Clean air at 0.41 to 0.55 MPa lifts this part 6 mm to open an acid valve, and two springs push it back with 850 N shut and 1,011 N open. With the valve shut and heights taken from the lower end of its rod, it runs in a 19 mm bore usable from 9.2 to 21.5 mm, a 66 mm bore from 23 mm upwards and a 14 mm bore usable from 57 to 70.5 mm, all to be sealed; the springs, 57 and 36 mm outside and 46 and 28 mm inside, stand at 37 mm, and a stop ring of 61.6 to 64.9 mm diameter waits at 43 mm. The lower end takes a PTFE stem with a plain 10 mm shank for 7 mm, then M10 to 19 mm; an M6 stud enters the upper end, at 75 mm, by 18.5 mm. We build 5,000 a year.

The disc, lower rod and upper tail are one PVDF moulding, because a joint between them would be one more leak and could spoil alignment. Running faces, grooves and threads are turned afterwards, which also removes any flash under the rings.

Each running diameter has 0.1 mm play a side: 65.8, 18.8 and 13.8 mm. The rod's ring sits at 14 mm and the tail's at 63 mm, so both stay inside their bores over the whole 6 mm. All three rings are squeezed 0.28 mm, enough to seal with little drag.

The disc is 11 mm thick for the ring groove, so I core it with pockets 7.7 mm deep between ten ribs, from below outside the hub and from above inside it. A ridge 3 mm high between the springs centres both with 0.5 mm clearance. The lower hole is counterbored for the stem's shank and tapped to 22 mm; the stud's thread is 21 mm deep.

CAD program (FreeCAD, mm):

```python
"""Piston. Ribbed piston with a hollow rod below and a hollow tail above"""

import math

import FreeCAD as App
import Part
from FreeCAD import Vector

WALL = 3.3
DECK = 4
RIB = 2.5
PORT_Z = 37
CYLINDER_Z = 67.5
CYLINDER_H = 61
COVER_H = 20.5
BOSS_H = 5
SEAT_H = 17
PLUG_H = 8
STEM_D = 10
SHANK_L = 7
BORE_R = 33
ROD_R = 9.5
PLAY = 0.1
SKIRT_Z, CROWN_Z, PISTON_L, SKIRT_R = 26, 37, 75, 28.5
TAIL_R, ROOT, HUB_R, RIDGE_H, STEP_Z = 7, 0.5, 14.5, 3, 44
STEM_DRILL, STEM_TAP_L, STUD_TAP_L = 8.7, 22, 21
STUD_D = 6
STUD_PITCH = 1
PISTON_RING = (61, 2.5)
ROD_RING = (15, 2)
TAIL_RING = (10, 2)
PISTON_RING_Z = 31.5
ROD_RING_Z = 14
TAIL_RING_Z = 63
SLIDING_SQUEEZE = 0.28
GROOVE_CORDS = 1.35
COVER_Z = CYLINDER_Z + CYLINDER_H
SEAT_Z = PORT_Z + SEAT_H
PISTON_Z = SEAT_Z + PLUG_H
SPRING_Z = PISTON_Z + CROWN_Z
BOSS_TOP = COVER_H + BOSS_H
OUTER_SPRING = {"wire": 5.5, "outer": 57, "active_coils": 3.5, "free_length": 78, "fitted_length": COVER_Z + COVER_H - DECK - SPRING_Z}
INNER_SPRING = {"wire": 4, "outer": 36, "active_coils": 6.75, "free_length": 82, "fitted_length": COVER_Z + BOSS_TOP - DECK - SPRING_Z}
AXIS = Vector(0, 0, 1)


def profile(*points):
    """A closed section; a third number rounds that corner."""
    corners = [Vector(point[0], 0, point[1]) for point in points]
    edges, ends = [], []
    for i, point in enumerate(points):
        corner = corners[i]
        if len(point) == 3:
            radius = point[2]
            before = (corners[i - 1] - corner).normalize()
            after = (corners[(i + 1) % len(corners)] - corner).normalize()
            half = before.getAngle(after) / 2
            start = corner + before * (radius / math.tan(half))
            end = corner + after * (radius / math.tan(half))
            middle = corner + (before + after).normalize() * (radius / math.sin(half) - radius)
            edges.append(Part.Arc(start, middle, end).toShape())
            ends.append((start, end))
        else:
            ends.append((corner, corner))
    for i in range(len(ends)):
        edges.append(Part.LineSegment(ends[i - 1][1], ends[i][0]).toShape())
    return Part.Face(Part.Wire(Part.sortEdges(edges)[0]))


def revolve(section):
    return section.revolve(Vector(0, 0, 0), AXIS, 360)


def ring_groove(ring, z, squeeze):
    """The section of an O-ring's groove in a shaft"""
    root, half = ring[0] / 2 + squeeze, GROOVE_CORDS * ring[1] / 2
    return profile((root, z - half), (root + DECK, z - half), (root + DECK, z + half), (root, z + half))


rod, tail, rim, collar = ROD_R - PLAY, TAIL_R - PLAY, BORE_R - PLAY, CROWN_Z + RIDGE_H + 1
piston = revolve(profile((0, 0), (rod - 0.4, 0), (rod, 1), (rod, SKIRT_Z, 0.4), (rim - 0.4, SKIRT_Z), (rim, SKIRT_Z + 1),
                         (rim, CROWN_Z), (TAIL_R + ROOT, CROWN_Z, 0.4), (TAIL_R + ROOT - 0.1, collar), (tail, collar, 0.4),
                         (tail, PISTON_L - 1), (tail - 0.4, PISTON_L), (0, PISTON_L)))

# Ridge that centres both springs
inner, outer = INNER_SPRING["outer"] / 2 + 0.5, OUTER_SPRING["outer"] / 2 - OUTER_SPRING["wire"] - 0.5
ridge = revolve(profile((inner, CROWN_Z), (outer, CROWN_Z), (outer - 0.5, CROWN_Z + RIDGE_H), (inner + 0.5, CROWN_Z + RIDGE_H)))
piston = piston.fuse(ridge).removeSplitter()

# Pockets between ribs: from below outside the hub, from above inside it
depth = CROWN_Z - SKIRT_Z - WALL
draft = depth * math.tan(math.radians(1))
for z, way, inner, outer, rib in ((SKIRT_Z, 1, HUB_R, SKIRT_R, RIB), (CROWN_Z, -1, TAIL_R + 2 * ROOT, HUB_R - WALL, RIB / 2)):
    base, direction = Vector(0, 0, z), Vector(0, 0, way)
    pockets = Part.makeCone(outer, outer - draft, depth, base, direction)
    pockets = pockets.cut(Part.makeCone(inner, inner + draft, depth, base, direction))
    x, end = inner / 2, z + way * depth
    section = Part.Face(Part.makePolygon([
        Vector(x, -rib / 2, z),
        Vector(x, rib / 2, z),
        Vector(x, rib / 2 + draft, end),
        Vector(x, -rib / 2 - draft, end),
        Vector(x, -rib / 2, z),
    ]))
    web = section.extrude(Vector(BORE_R, 0, 0))
    pockets = pockets.cut([web.rotated(Vector(0, 0, 0), AXIS, 36 * i) for i in range(10)])
    piston = piston.cut(pockets)

for ring, z in ((PISTON_RING, PISTON_RING_Z), (ROD_RING, ROD_RING_Z), (TAIL_RING, TAIL_RING_Z)):
    piston = piston.cut(revolve(ring_groove(ring, z, SLIDING_SQUEEZE)))

# Counterbored and tapped for the diaphragm below, tapped for the stud above
stem, low, stud, high = STEM_D / 2, STEM_DRILL / 2, STUD_D / 2, (STUD_D - STUD_PITCH) / 2
bore = revolve(profile((0, 0), (stem + PLAY, 0), (stem + PLAY, SHANK_L + 1), (stem, SHANK_L + 1), (stem, STEM_TAP_L), (low, STEM_TAP_L), (low, STEP_Z),
                       (high, STEP_Z + 0.6 * (low - high)), (high, PISTON_L - STUD_TAP_L), (stud, PISTON_L - STUD_TAP_L), (stud, PISTON_L), (0, PISTON_L)))
piston = piston.cut(bore)

result = piston.removeSplitter()
Part.show(result)
```
